Main body of a 1.8 kW servo motor. Datum: its front end face and the shaft axis; angles seen from the shaft end.
- Front shield: spigot 97 mm, 7 mm long. Rear shield, 145 mm behind: spigot 99 mm, 7 mm long. Each has an O-ring and four M5 screws on a 112 mm circle at 31, 121, 211 and 301°, reaching 10 mm in.
- Steel stator: 98.1 mm across, 89.6 mm long, front end 22 mm back. It must stay centred and hold 18 N m up to 110 °C.
- M8 mounting bolts with 16 mm washers lie on a 130 mm circle at 45° and need access from behind.
- The flange ahead is 110 mm square; stay within it.
- On top, 55 mm above the axis: a 40 mm terminal block on a flat gasket, open in the middle, centred 122 mm back, with four M3 screws on a 30 mm square reaching 4.2 mm in, three leads, an M4 earth screw, and a 40 × 30 mm label.
- Passes most of 165 W of heat on to the front shield and to still air; IP65.
- 10,000 a year.

One section serves the whole length, so I extrude it in 6063-T6, saw it and bore it. The ribs then cost nothing extra. Groove depths follow the round bore and leave at least 4 mm of wall over the stator; beside the M5 threads they are only 2.8 mm deep. The corners are cut back to 36 mm from the middle, which leaves 10 mm from each mounting bolt's centre to the wall, enough for a 16 mm washer.

The bore is 98 mm for the stator's front 45 mm, a 0.1 mm shrink fit that centres it against a shoulder at 22 mm. Aluminium outgrows steel by 0.0011 mm per kelvin, so that grip fades near 110 °C. Behind it the bore opens to 98.2 mm for a 0.05 mm epoxy line, which takes the torque.

The top is smooth for 19 mm each side of the middle, for label and block. The M3 holes are blind, with 5 mm of thread, so they cannot leak.

The model, in CadQuery:

```python
"""Housing."""

import math
import cadquery as cq

FRAME = 110
FLANGE_T = 12
TIE_CIRCLE = 112
TIE_ANGLE = 31
TIE_M = 5
CENTRE = FRAME / 2
PITCH = {3: 0.5, 4: 0.7, 5: 0.8, 6: 1}
TAP_DRILL = {3: 2.5, 4: 3.3, 5: 4.2, 6: 5}
DRILL_PAST = 3  # pitches of drilled hole under a blind thread
LEAD_IN = 0.5
HOUSING_L, NOTCH, TUBE_R, RIB_TIP = 145, 36, 54, 0.5
GROOVES = [(4, 2, 2), (8.2, 2, 2.5), (12.4, 2, 3), (16.6, 2, 4), (20.8, 2, 5), (25.5, 2.6, 2.8), (31, 2.6, 2.8)]
NOTCH_GROOVES = [(43, 2, 1.8), (47, 2, 1.8), (51, 2, 1.8)]
LAND = 19  # half width of the smooth top
FRONT_REGISTER, STATOR_D, REAR_REGISTER = 97, 98, 99
REGISTER_L = 7.5
TIE_THREAD = 13
BLOCK_AT = -134
BLOCK_THREAD = 5
SOCKET_PITCH = 30
SOCKET_M = 3
LEAD_AT, LEAD_HOLE, LEAD_SINK_D, LEAD_SINK = -141, 12, 18, 3.2
EARTH_AT = (-126, 8.5)
EARTH_M = 4
STACK_FRONT = -34
SHRINK_L = 45
BOND_BORE = 98.2


def tan(degrees):
    return math.tan(math.radians(degrees))


def polar(radius, degrees):
    return radius * math.cos(math.radians(degrees)), radius * math.sin(math.radians(degrees))


def circle_of(radius, count, first=0):
    return [polar(radius, first + 360 * k / count) for k in range(count)]


def square_of(pitch, x=0, y=0):
    return [(x + a * pitch / 2, y + b * pitch / 2) for a, b in ((1, 1), (-1, 1), (-1, -1), (1, -1))]


TIE_HOLES = circle_of(TIE_CIRCLE / 2, 4, TIE_ANGLE)


def to_axis(contour):
    """The section between a contour and the axis."""
    return [(0, contour[0][1]), *contour, (0, contour[-1][1])]


def turned(points):
    """The section revolved about Z."""
    return cq.Workplane("XZ").polyline(points).close().revolve(360, (0, 0, 0), (0, 1, 0))


def tapped_hole(size, depth):
    """A blind thread from z = 0 downward, with the drilled hole under it."""
    r, floor = TAP_DRILL[size] / 2, -depth - DRILL_PAST * PITCH[size]
    return turned([(0, 0), (size / 2, 0), (size / 2, -depth), (r, -depth), (r, floor), (0, floor - r * tan(20))])


def tapped_holes(plane, points, size, depth):
    hole = tapped_hole(size, depth).val()
    return cq.Workplane(plane).pushPoints(points).eachpoint(lambda loc: hole.moved(loc), True)


STATOR_SHOULDER = STACK_FRONT + FLANGE_T
SHRINK_END = STATOR_SHOULDER - SHRINK_L
HOUSING_BORE = [(REAR_REGISTER / 2 + LEAD_IN, -HOUSING_L), (REAR_REGISTER / 2, 1.4 - HOUSING_L),
                (REAR_REGISTER / 2, REGISTER_L - HOUSING_L),
                (BOND_BORE / 2, REGISTER_L + 1 - HOUSING_L), (BOND_BORE / 2, SHRINK_END - 1),
                (STATOR_D / 2, SHRINK_END), (STATOR_D / 2, STATOR_SHOULDER), (FRONT_REGISTER / 2, STATOR_SHOULDER),
                (FRONT_REGISTER / 2, -1.4), (FRONT_REGISTER / 2 + LEAD_IN, 0)]
BLOCK_HOLES = square_of(SOCKET_PITCH, BLOCK_AT + FLANGE_T)
LEAD_HOLE_AT, EARTH_HOLE_AT = (LEAD_AT + FLANGE_T, 0), (EARTH_AT[0] + FLANGE_T, EARTH_AT[1])
TOP_WALL = 10  # holes this deep pass the top wall


def slots(points, width, depth, angle):
    return cq.Workplane("XY").pushPoints(points).slot2D(2 * depth, width, angle).extrude(-HOUSING_L)


def is_tip(edge):
    c = edge.Center()
    return any(abs(abs(v) - face) < 1e-4 for v in (c.x, c.y) for face in (CENTRE, NOTCH))


def housing_profile():
    body = (
        cq.Workplane("XY").circle(TUBE_R).extrude(-HOUSING_L)
        .union(cq.Workplane("XY").rect(FRAME, 2 * NOTCH).extrude(-HOUSING_L))
        .union(cq.Workplane("XY").rect(2 * NOTCH, FRAME).extrude(-HOUSING_L))
    )
    for at, width, depth in GROOVES:
        flanks = [(x, y) for x in (CENTRE, -CENTRE) for y in (at, -at)]
        ends = [(x, y) for y in (CENTRE, -CENTRE) for x in (at, -at) if y < 0 or at > LAND]
        body = body.cut(slots(flanks, width, depth, 0)).cut(slots(ends, width, depth, 90))
    for at, width, depth in NOTCH_GROOVES:
        flanks = [(x, y) for x in (NOTCH, -NOTCH) for y in (at, -at)]
        ends = [(x, y) for y in (NOTCH, -NOTCH) for x in (at, -at)]
        body = body.cut(slots(flanks, width, depth, 0)).cut(slots(ends, width, depth, 90))
    return body.edges("|Z").filter(is_tip).fillet(RIB_TIP)


top = cq.Plane(origin=(0, CENTRE, 0), xDir=(0, 0, 1), normal=(0, 1, 0))
housing = housing_profile().cut(turned(to_axis(HOUSING_BORE)))

tie_threads = tapped_holes("XY", TIE_HOLES, TIE_M, TIE_THREAD)
housing = housing.cut(tie_threads).cut(tie_threads.mirror("XY", (0, 0, -HOUSING_L / 2)))

# the block's screws end in the wall; the holes that pass it lie inside the gasket
housing = housing.cut(tapped_holes(top, BLOCK_HOLES, SOCKET_M, BLOCK_THREAD))
housing = (
    housing.copyWorkplane(cq.Workplane(top))
    .pushPoints([EARTH_HOLE_AT])
    .hole(EARTH_M, TOP_WALL)
)
housing = (
    housing.copyWorkplane(cq.Workplane(top))
    .pushPoints([LEAD_HOLE_AT])
    .cboreHole(LEAD_HOLE, LEAD_SINK_D, LEAD_SINK, TOP_WALL)
)

result = housing
```
